- Closes the rear of an oil-filled gearbox in a robot's elbow, and centres a plate that holds a shaft seal.
- Datum: the gearbox's output axis, seen from behind, and the housing's rear face. Positions are given as (across, up) in mm.
- Housing: a 148 mm opening. M5 threads at (±34, 76), (±89, 0) and (±54, -78). Two 5 mm pins at (±76, 38) stand out 5 mm.
- The face reaches 100 mm to each side, 86 up and 92 down, with its corners cut off.
- Between them lies a gasket, 1 mm thick when squeezed.
- Seal plate: a 113.9 mm spigot that enters 3 mm, and nine M5 screws on a 128 mm circle.
- The seal must run within about 0.1 mm of the axis.
- Oil splashes but has no pressure. Outside there is coolant.
- The cover is removed for setting the gears. Output: 1,200 a year.

A flat plate does this job. I take 6 mm of 6061-T6: stiff enough between the screws to squeeze the gasket, and thick enough for seven turns of M5 thread for the seal plate. Its outline stays inside the housing's face, with the corners rounded to 10 mm.

What matters is where the seal sits. The 114 mm bore is therefore held to H7, and the two pin holes are reamed to 5.03 mm in the same set-up as the bore, so that the cover returns to its place each time it is taken off. The six housing screws have plain clearance holes, with heads sunk 2 mm.

The nine threads go right through into the oil space, so their screws need sealant. Laser cutting gives the outline; the mill does the bore, counterbores and reaming. Tumbling takes off the burrs before painting. Bore, pin holes and threads are plugged against the paint: a coat of 0.06 mm would close the bore to 113.88 mm and the pin holes to 4.91 mm, too tight for spigot and pins.

CAD program (CadQuery, mm):

```python
"""Gearbox cover. x is across, y forward into the gearbox and z up. The output axis lies at x = 0, z = 250, and the housing's rear face at y = 114."""

import cadquery as cq

J4_Z = 250
LEAD = 0.5  # lead-in chamfer
DOWEL_SLIP = 0.03
GASKET_T = 1

BOX_REAR = 114
BOX_COVER_TAPS = [(-34, 326), (34, 326), (-89, J4_Z), (89, J4_Z), (-54, 172), (54, 172)]
BOX_PINS = [(-76, 288), (76, 288)]
BOX_COVER_T = 6
BOX_COVER_Y = BOX_REAR - GASKET_T - BOX_COVER_T
BOX_COVER = [(-38, 335), (38, 335), (99, 277), (99, 222), (64, 161), (-64, 161), (-99, 222), (-99, 277)]

cover = (
    cq.Workplane("XZ", origin=(0, BOX_COVER_Y, 0))
    .polyline(BOX_COVER)
    .close()
    .extrude(-BOX_COVER_T)
    .edges("|Y")
    .fillet(10)
)

# Screw and dowel holes
cover = cover.pushPoints(BOX_COVER_TAPS).cboreHole(5.5, 10, 2)
cover = cover.pushPoints(BOX_PINS).hole(5 + DOWEL_SLIP)

# Seat on the output axis, with the tapped holes around it
cover = cover.center(0, J4_Z).cskHole(114, 114 + 2 * LEAD, 90)
cover = cover.polarArray(128 / 2, 0, 360, 9).hole(5)

result = cover
```
